When a microphone mount is screwed onto its stand, it has to stay pointing at the speaker. We want a part that the user runs up against the mount by hand to fix it.

Measure from the top face of the stand's boss, which is 23.5 mm across. A 3/8-16 stud rises 14 mm from it, with thread right down to the face. The mount's foot is flat, 22.8 mm across, and stops 5.5 mm above the face when aimed. Your part works in that gap and must also be able to sit down on the boss. Fingers will put about 1.5 N m on it, and strong ones 3. It's in plain view, indoors. The yearly number is 200,000.

A nut 5 mm thick fills the 5.5 mm gap and leaves 0.5 mm to run up and jam. At 27.5 mm across it stands more than 2 mm out from the mount's foot all round, so fingers can reach it. At that width, 1.5 N m takes 55 N on each side.

Such a force needs grip, so the rim has 80 vee flutes. Die casting in zinc forms them at no extra work, since they run along the die's pull with 2 degrees of draft. The hole is cored under size, then drilled and tapped 3/8-16.

A countersink of 11 mm in the lower face clears the end of the stud's thread when the nut sits on the boss. It leaves 4.3 mm of thread, or 2.7 turns. The upper rim has a 0.4 mm chamfer.

The part in CadQuery (millimetres):

```python
"""Lock nut. Tapped 3/8-16 UNC.

z = 0 is its lower face, 0.5 mm above the boss when the nut is jammed against the mount.
"""

from math import radians, tan
import cadquery as cq

small_d = 9.525
lock_d = 27.5
lock_h = 5
lock_flutes = 80
lock_sink_d = 11  # clears the end of the stud's thread
flute_w = 0.7
flute_depth = 0.3


def slope(degrees):
    return tan(radians(degrees))


def turned(*points):
    """A solid of revolution about Z from its (radius, height) outline."""
    return cq.Workplane("XZ").polyline(points).close().revolve(360, (0, 0, 0), (0, 1, 0))


def flute(r, length, lean):
    """A vee along a tapered barrel, from radius r on z = 0 upward."""
    outline = cq.Wire.makePolygon(
        [
            cq.Vector(r - flute_depth, 0, 0),
            cq.Vector(r + flute_depth, -flute_w, 0),
            cq.Vector(r + flute_depth, flute_w, 0),
        ],
        close=True,
    )
    return cq.Solid.extrudeLinear(outline, [], cq.Vector(slope(lean), 0, 1) * length)


bore = small_d
mouth = lock_sink_d

r, c, lean = lock_d / 2, 0.4, -2
top = r + lock_h * slope(lean)
nut = turned((bore / 2, (mouth - bore) / 2), (mouth / 2, 0), (r, 0), (top, lock_h - c), (top - c, lock_h), (bore / 2, lock_h))

vee = flute(r, lock_h + 1, lean).translate(cq.Vector(0.06, 0, -0.5))
flutes = (
    cq.Workplane("XY")
    .polarArray(0, 0, 360, lock_flutes)
    .eachpoint(lambda loc: vee.moved(loc))
)

result = nut.cut(flutes)
```
